A parcel door on a robot is held shut by a sprung latch bolt. I need the piece on the door that the bolt catches.

Take x from the door's centreline and depth backwards from the front face of the door's 3.5 mm inner panel, which you may notch and drill. The hollow in front of that panel is 10 mm deep at x = 183 and deeper towards the middle. The bolt is 10 x 10 mm, centred at x = 171 and depth 26.7. It rises 11 mm above its case and draws back by 9. Its front is bevelled, so that the closing door pushes it down. On the way your piece passes a window 28 mm wide, from 2 to 14 mm above the latch case. With the door pulled while locked, the bolt holds 85 N. Hands and parcels will touch it daily.

The piece has to reach from the door's hollow to a bolt well behind it, so I make it an L, cut by laser from 8 mm stainless steel. It will rub on the bolt's bevel, and stainless needs no coating to wear off.

The foot is 83 mm long and 8 mm deep. It lies in front of the panel, with two M4 threads at x = 108 and 124 for screws from behind. The arm is 24 mm wide, which leaves 2 mm on each side in the window.

Its eye is 12 mm square. The edge that holds the door stands 0.2 mm from the bolt, so the door hardly rattles. With the arm's underside 4 mm above the case, the bolt catches 7 mm deep and clears by 2.

If the foot had no support beyond its nearer screw, 85 N x 47 mm would give 95 MPa across the threaded hole, under half the yield.

The laser leaves sharp edges, and on the open door the arm stands 36 mm out of the panel, where hands and parcels pass. So I round all edges of foot, arm and eye to 0.5 mm; the bolt still bears on 6.5 of its 7 mm. The outline's corners have a radius of 3 mm, and the one inside the L lies in the panel's notch.

CAD program (build123d, mm):

```python
"""Striker. The front face of the door's inner panel lies at y = 25, and the arm's underside at z = 0. Shims under the latch's case set how far the door draws in."""

from build123d import *

def at(point, up=(0, 0, 1), x=None):
    """A place whose z points along up."""
    return Plane(point, x_dir=x, z_dir=up).location


CUT = Mode.SUBTRACT
WALL = 3.5  # of the formed panels
FRAME_Y = 32
FRAME_T = 5
PANEL_Y = 28.5
PANEL_WALL = WALL
FOOT_Y = PANEL_Y - PANEL_WALL
STRIKER_H, STRIKER_T, STRIKER_X, STRIKER_SCREW_X = 262, 8, 171, (108, 124)
STRIKER_W, STRIKER_EYE, LATCH_PLAY = 24, 12, 0.2
STRIKER_EDGE = 0.5  # radius of its edges, which hands and parcels touch
LATCH = Pos(STRIKER_X, FRAME_Y + FRAME_T, STRIKER_H - 4)  # the bolt catches 7 deep, and lets go with 2 to spare
LATCH_BOLT = 10
LATCH_BOLT_Y = 14.7


def pin(d, depth, above=0.0):
    """The room of a hole that goes depth into a face at z = 0."""
    return Solid.make_cylinder(d / 2, depth + above, Plane.XY.offset(-depth))


def holes(places, d, depth, above=0.0):
    return [(place if isinstance(place, Location) else Pos(*place)) * pin(d, depth, above) for place in places]


catch = LATCH.position.Y + LATCH_BOLT_Y + LATCH_BOLT / 2 + LATCH_PLAY
with BuildPart() as striker:
    with BuildSketch() as outline:
        heel, near, far = STRIKER_SCREW_X[0] - 8, STRIKER_X - STRIKER_W / 2, STRIKER_X + STRIKER_W / 2
        Polygon((heel, FOOT_Y - 8), (far, FOOT_Y - 8), (far, catch + 8), (near, catch + 8), (near, FOOT_Y), (heel, FOOT_Y), align=None)
        fillet(outline.vertices(), 3)
        with Locations((STRIKER_X, catch - STRIKER_EYE / 2)):
            RectangleRounded(STRIKER_EYE, STRIKER_EYE, STRIKER_EDGE, mode=CUT)
    extrude(amount=STRIKER_T)
    fillet(striker.edges().group_by(Axis.Z)[0] + striker.edges().group_by(Axis.Z)[-1], STRIKER_EDGE)
    add(holes([at((x, FOOT_Y, STRIKER_T / 2), (0, 1, 0)) for x in STRIKER_SCREW_X], 4, 8), mode=CUT)

result = striker.part
```
